Each press has two vacuum gauges with KF16 flanges, and we want one part that connects either of them. One gauge sits at the side of a suction tube, 88.9 mm outside with a 3 mm wall, which has a 20 mm hole for the part. The other sits at the end of a 20 × 2 mm pipe on the lid.

Datum: the sealing face toward the gauge. The mating flange is 30 mm across, with a back sloped at 15°. A centring ring of 17 mm diameter reaches 2 mm into each flange, and its O-ring keeps the faces 3.9 mm apart. The hinged clamp reaches 7 mm behind the sealing face and 51 mm from the axis, and is closed by hand.

A gauge weighs 130 g. Inside are 40 Pa and vapour with acetic acid; the joints have to be leak tight. That makes 120 a year.

Acetic acid vapour would rust a bare steel sealing face, so the stub is turned from 304 stainless bar.

Its head follows the KF16 standard, as the gauge's does. It is 30 mm across with a 3 mm rim, and its back slopes at 15°, so that the closing clamp draws the two flanges together. The recess is 17.2 mm wide and 2.5 mm deep. The centring ring has 0.2 mm of play in it and does not reach the bottom, so the O-ring alone sets the gap.

The neck is 19.8 mm outside with a 16 mm bore. The hole in the suction tube is 20 mm, and a neck of the same size would have no play in it and might not go in; this one has 0.2 mm. The lid's pipe has the same bore, so the two are butt welded without a step inside. On the outside there is a step of only 0.1 mm.

The stub is 50 mm long. Set about 6 mm into the suction tube, it holds the sealing face some 44 mm off the wall. That leaves about 37 mm behind the clamp for fingers and for the weld.

CAD program (FreeCAD, mm):

```python
"""KF16 stub."""

import math
import FreeCAD as App
import Part
from FreeCAD import Vector

KF_RECESS = 2.5
KF = {16: (30, 17.2, 19.8, 16), 25: (40, 26.2, 28, 24), 50: (75, 52.2, 55, 50)}  # outside, recess, neck, bore; the KF16 neck has 0.2 of play in the suction tube's hole
KF_LENGTH = {16: 50, 25: 50, 50: 20}


def turned(points):
    """Revolves (radius, height) points about the Z axis."""
    corners = [Vector(r, 0, z) for r, z in points]
    section = Part.Face(Part.makePolygon(corners + corners[:1]))
    return section.revolve(Vector(0, 0, 0), Vector(0, 0, 1), 360)


def kf_flange(size, length):
    """ISO-KF flange with its face on the origin and its neck along the Z axis."""
    outside, recess, neck, bore = (d / 2 for d in KF[size])
    back = 3 + (outside - neck) * math.tan(math.radians(15))
    return turned([(recess, 0), (outside, 0), (outside, 3), (neck, back), (neck, length), (bore, length), (bore, KF_RECESS), (recess, KF_RECESS)])


result = kf_flange(16, KF_LENGTH[16])
Part.show(result)
```
